Cover film comes down to a fixed rod, turns under it and is laid on the tape. A shoe steers the film's rear edge. This part steers the front edge, and must be set for films from about 5 to 73 mm wide, then stay there.

Seen from the front, with the origin on the axis of that 8 mm laying rod:

- An adjusting screw, 8 mm thick, runs parallel to the rod at 5 mm left, 17 mm up. It turns and must not be touched.
- A 6 mm shoulder screw, fixed in the shoe, is at 5 mm left, 28 mm up. It is there to carry the cheek.
- The film descends from 2 mm right of the axis at 38 mm up to 4 mm right beside the rod.
- The track's top lies 4.4 mm below the axis.

Along the shoulder screw there is 80 mm for the cheek and its travel. The film is 0.1 mm thick and runs at 151 mm/s, so its edge must not catch or fray. Build quantity is 200 a year.

Thin film sliding along a wall needs a smooth face with little friction, so the cheek is milled from acetal. At 200 a year a mould would not pay.

The guiding face is 24 mm wide and flat from 37 mm above the rod's axis to 3 mm below it. Below it, 1.4 mm stays free above the track. The fork's slot cuts into the face beside the rod, so the film's edge is held to about 3 mm above the axis, just before it meets the rod.

If the face's top edge and the slot's rim were sharp, a film that comes down a little too far forward would scrape on them and fray. So the top edge has a radius of 1 mm and the slot's rim one of 0.3 mm.

The cheek hangs on the shoulder screw with a 6.1 mm hole. One round screw would let it swing, so its lower end forks over the laying rod with a slot 8.1 mm wide. The adjusting screw passes through a 9 mm hole with 0.5 mm all round.

A thickness of 12 mm keeps the cheek square on the shoulder screw and leaves 80 - 12 = 68 mm of travel, which spans the range of films. An M4 set screw from above clamps it at the chosen width. Because the shoulder screw belongs to the shoe, both guides then shift together.

The part in OpenSCAD (millimetres):

```openscad
// Film cheek. It slides along the shoe's rod up to the front edge of a film of any width, and is clamped there.

$fn = 96;
eps = 0.01;

CLEAR = [[3, 3.4], [4, 4.5], [5, 5.5], [6, 6.6], [8, 9]];  // ISO 273 medium
PIN_D = 8;
TAPE_W = 24;
SPROCKET_EDGE = 1.75;
SPROCKET_TO_POCKET = 11.5;
FILM_W = 21.3;
TRACK_PLAY = 0.4;
GUIDE_WALL_Y = -105;  // the fixed wall, on the side of the sprocket holes
TAPE_Y = GUIDE_WALL_Y - (TAPE_W + TRACK_PLAY) / 2;
SPROCKET_Y = TAPE_Y + TAPE_W / 2 - SPROCKET_EDGE;
FILM_Y = SPROCKET_Y - SPROCKET_TO_POCKET;
LAYING_ROD = [197, 180];
LAYING_ROD_D = PIN_D;
FILM_SCREW = [192, 197];
FILM_THREAD = 8;
SHOE_FORK_Z = [LAYING_ROD[1] - 3, LAYING_ROD[1] + 5];
FILM_BLOCK_X = [183, 207];
SHOE_TOP = 218;
CHEEK_T = 12;
CHEEK_ROD = [FILM_SCREW[0], 208];
CHEEK_ROD_D = 6;
TOP_R = 1;  // the film comes in over the face's top edge
RIM_R = 0.3;  // and leaves it over the slot's rim
FILM_EDGE_Y = FILM_Y - (FILM_W + TRACK_PLAY) / 2;  // the face that steers the film

CHEEK_AT = [LAYING_ROD[0], FILM_EDGE_Y, LAYING_ROD[1]];
CHEEK_LOCK = [CHEEK_ROD[0], FILM_EDGE_Y - CHEEK_T / 2];

// A hole through the cheek, along y, on a cross axis (x, z).
module drill(axis, d) {
    translate([axis[0], FILM_EDGE_Y + eps, axis[1]])
        rotate([90, 0, 0])
            cylinder(d = d, h = CHEEK_T + 2 * eps);
}

// The fork's slot, or one wider by so much all round.
module slot(wider = 0) {
    low = SHOE_FORK_Z[0];
    crotch = SHOE_FORK_Z[1];
    r = LAYING_ROD_D / 2 + 0.05;
    crotch_r = 3.5;

    // it starts far enough below for its lower corners to stay clear
    offset(r = crotch_r + wider) offset(delta = -crotch_r)
        translate([LAYING_ROD[0] - r, low - 2 * crotch_r])
            square([2 * r, crotch - low + 2 * crotch_r]);
}

// Its fork over the laying rod keeps it from turning.
module film_guide_outline() {
    x0 = FILM_BLOCK_X[0];
    x1 = FILM_BLOCK_X[1];
    low = SHOE_FORK_Z[0];

    difference() {
        hull() {
            translate([x0, low]) square([x1 - x0, 1]);
            translate([x1 - 6, SHOE_TOP - 6]) circle(6);
            translate([x0 + 2, SHOE_TOP - 2]) circle(2);
        }
        slot();
    }
}

// What the radius takes off the guiding face's top edge.
module top_rounding() {
    translate([FILM_BLOCK_X[0], FILM_EDGE_Y, SHOE_TOP])
        rotate([90, 0, 90])
            linear_extrude(FILM_BLOCK_X[1] - FILM_BLOCK_X[0])
                translate([-TOP_R, -TOP_R])
                    difference() {
                        square(TOP_R + eps);
                        circle(TOP_R);
                    }
}

// What the radius takes off the slot's rim in the guiding face, in steps of 15 degrees.
module rim_rounding() {
    for (a = [0 : 15 : 75])
        hull()
            for (b = [a, a + 15])
                translate([0, FILM_EDGE_Y - RIM_R * (1 - cos(b)) + eps, 0])
                    rotate([90, 0, 0])
                        linear_extrude(eps)
                            slot(RIM_R * (1 - sin(b)));
}

module cheek() {
    difference() {
        translate([0, FILM_EDGE_Y, 0])
            rotate([90, 0, 0])
                linear_extrude(CHEEK_T)
                    film_guide_outline();
        drill(FILM_SCREW, lookup(FILM_THREAD, CLEAR));
        drill(CHEEK_ROD, CHEEK_ROD_D + 0.1);
        translate([CHEEK_LOCK[0], CHEEK_LOCK[1], CHEEK_ROD[1]])
            cylinder(d = 4, h = SHOE_TOP - CHEEK_ROD[1] + eps);  // tapped M4
        top_rounding();
        rim_rounding();
    }
}

// Features are dimensioned in the machine's frame, and the piece's origin lies at CHEEK_AT.
translate(-CHEEK_AT) cheek();
```
